The wrist tilts in a fork. A reducer drives and locates it on one side; this part is its pivot on the other, and a shaft for the last axis runs through it.

All positions are along the tilt axis from the wrist's centre. The wrist housing's face is at 43 mm, with a Ø65 bore and six M4 threads on a 74 mm circle. A shaft seal, 85 × 100 × 9 mm, fills 50 to 59 mm, and its lip runs on this part. The fork's bearing, 85 × 110 × 13 mm, lies at 60 to 73 mm with its inner ring pressed on.

The inner shaft has two bearings, 15 × 32 × 9 mm, at 39 to 48 and 69 to 78 mm. A mitre gear ends at 37 mm and a pulley begins at 85.

The fork's bearing takes about 600 N at rest and 1.6 kN at the drive's peak. Coolant reaches the seal. Build rate: 600 a year.

Two bearing systems and a seal share one axis here, so I turn the part from bar and bore both inner seats in line. It moves with the wrist, which favours aluminium. 7075-T6 is strong, but its 175 HV or so is too soft for the seal's track, which needs 45 HRC, about 450 HV. So the track and its cone get 0.05 mm of chemical nickel, about 500 HV, and a polish, with all else masked: the same coat would bring the Ø64.92 spigot to Ø65.02, too big for its Ø65 bore. The track is turned to Ø84.8 for it, so that it ends at Ø84.9. The wear under the seal's lip is still to be tested.

A Ø64.92 spigot, 5 mm long, centres the part in the housing. Six 4.5 mm holes run right through for long M4 screws.

The seal's track is Ø84.9, with a cone from Ø82 in front that opens the lip. The bearing goes on from this end. It slips over the track, is pressed onto Ø85.02 and stops at a Ø91 shoulder.

Inside, both seats are Ø32.02, so the small bearings' outer rings slide. A Ø28 neck between them forms their shoulders. A Ø44 boss extends the outer seat to 78 mm, 7 mm short of the pulley.

The part in OpenSCAD (millimetres):

```openscad
// Trunnion.

$fn = 180;

EDGE = 0.5;  // chamfers of turned edges
WIDE_PLAY = 0.08;
TIGHT = 0.02;
SLIDE = 0.02;  // play at a bearing's other ring (H7, g6): one ring of each is pressed and one slides
CLEAR = 4.5;  // M4
PULLEY_MID = 18;
MITRE_BACK = 37;
COLLAR_L = 2;
INNER_BEARING = MITRE_BACK + COLLAR_L;
BEARING_D = 32;  // 6002
BEARING_W = 9;

BELT_Y = 103;
TILT_Y = 42;
TILT_BORE = 65;
TILT_SEAL = [85, 100, 9];
TILT_SEAL_Y = 50;
TILT_BEARING = TILT_SEAL_Y + TILT_SEAL[2] + 1;
TRUNNION_D = 85;  // 6817
TILT_BEARING_W = 13;
TRUNNION_Y = TILT_BEARING + TILT_BEARING_W + 3;
CROSS_PULLEY = BELT_Y - PULLEY_MID;
CROSS_BEARING = CROSS_PULLEY - 16;
TRUNNION_END = CROSS_BEARING + BEARING_W;

first = INNER_BEARING - 1;
seat = (BEARING_D + SLIDE) / 2;
neck = (BEARING_D - 4) / 2;
spigot = (TILT_BORE - WIDE_PLAY) / 2;
flange = (TRUNNION_D + 6) / 2;
boss = 44 / 2;
eps = 0.1;

// A turned piece's outside and inside as (radius, z), with its outer corners chamfered.
module half() {
    polygon([
        // outside, z rising
        [spigot - EDGE, first],
        [spigot, first + EDGE],
        [spigot, TILT_Y + 1],
        // the seal's, behind a lead-in; the bearing slips over it. Sizes are over 0.05 of chemical nickel, which only these two faces get
        [(TRUNNION_D - 3) / 2, TILT_Y + 1],
        [(TRUNNION_D - 0.1) / 2, TILT_Y + 5],
        [(TRUNNION_D - 0.1) / 2, TILT_BEARING - 1],
        [(TRUNNION_D + TIGHT) / 2, TILT_BEARING],
        [(TRUNNION_D + TIGHT) / 2, TRUNNION_Y - 3],
        [flange - EDGE, TRUNNION_Y - 3],
        [flange, TRUNNION_Y - 3 + EDGE],
        [flange, TRUNNION_Y - EDGE],
        [flange - EDGE, TRUNNION_Y],
        [boss, TRUNNION_Y],
        [boss, TRUNNION_END - EDGE],
        [boss - EDGE, TRUNNION_END],
        // bearing bores, z falling
        [seat + EDGE, TRUNNION_END],
        [seat, TRUNNION_END - EDGE],
        [seat, CROSS_BEARING],
        [neck + EDGE, CROSS_BEARING],
        [neck, CROSS_BEARING - EDGE],
        [neck, INNER_BEARING + BEARING_W + EDGE],
        [neck + EDGE, INNER_BEARING + BEARING_W],
        [seat, INNER_BEARING + BEARING_W],
        [seat, first + EDGE],
        [seat + EDGE, first]
    ]);
}

module screw_holes() {
    for (k = [0:5])
        rotate([0, 0, 30 + 60 * k])
            translate([74 / 2, 0, TILT_Y])
                cylinder(d = CLEAR, h = TRUNNION_Y - TILT_Y + eps, $fn = 96);
}

difference() {
    rotate_extrude() half();
    screw_holes();
}
```
